The iron core of a mine transformer is insulated from its frame and earthed at one point only. Fitters open that point to test the insulation, without dismantling anything else. This part is the frame's side of it.

- It sits under a 5 mm steel plate of the frame, 78 mm above the floor. The plate has a 32 mm hole, whose centre is the datum; the plate's free end is 85 mm further out.
- A tinned copper strap, 20 x 1 mm, comes straight down through the hole. Its outward face lies 0.5 mm outward of the datum. The strap has a 9 mm hole for an M8 bolt 24 mm below the plate and ends 40 mm below it.
- Spanners must reach bolt and nut; the washers are 18 mm across.
- The contact must stay good in damp and dust for years, with yearly testing. There is no mechanical load beyond the bolt's.
- 150 a year.

A short piece of stainless angle, 40 x 40 x 4 mm and 30 mm long, gives one flange to weld under the plate and one to hang beside the strap. At 150 a year, sawing and drilling stock angle needs no tooling.

Type 304 needs no paint, so the contact face can stay bare in the damp; mild steel would rust there. It can still be welded to the frame.

The hanging flange is as long as the strap's free end and 5 mm wider on each side. Its 9 mm hole lies 24 mm below the plate. That leaves 20 mm from the bolt's axis to the upper flange, enough for an 18 mm washer and a socket, and 16 mm to the lower edge.

The upper flange points outward, away from the strap. It covers part of the 32 mm hole and finds solid plate beyond it. With the one bolt out, the strap can be bent clear and the core measured against the frame.

The part in build123d (millimetres):

```python
"""Core earth lug, lying on the face that meets the strap.
The origin is the middle of its heel: at the plate's underside, 0.5 outward of the hole's centre. y points down, z outward."""

from build123d import *

CORE_LUG, CORE_LUG_T, CORE_LUG_W, CORE_LUG_BOLT = 40, 4, 30, 24  # an angle under the frame's plate
CLEAR = {6: 6.6, 8: 9, 10: 11, 12: 13.5, 16: 17.5}


def angle_bar(leg, wall, length):
    """With its heel on the x axis."""
    with BuildPart() as piece:
        with BuildSketch(Plane.YZ):
            Rectangle(leg, wall, align=Align.MIN)
            Rectangle(wall, leg, align=Align.MIN)
        extrude(amount=length / 2, both=True)
    return piece.part


with BuildPart() as piece:
    add(angle_bar(CORE_LUG, CORE_LUG_T, CORE_LUG_W))
    with Locations((0, CORE_LUG_BOLT)):
        Hole(CLEAR[8] / 2)

result = piece.part
```
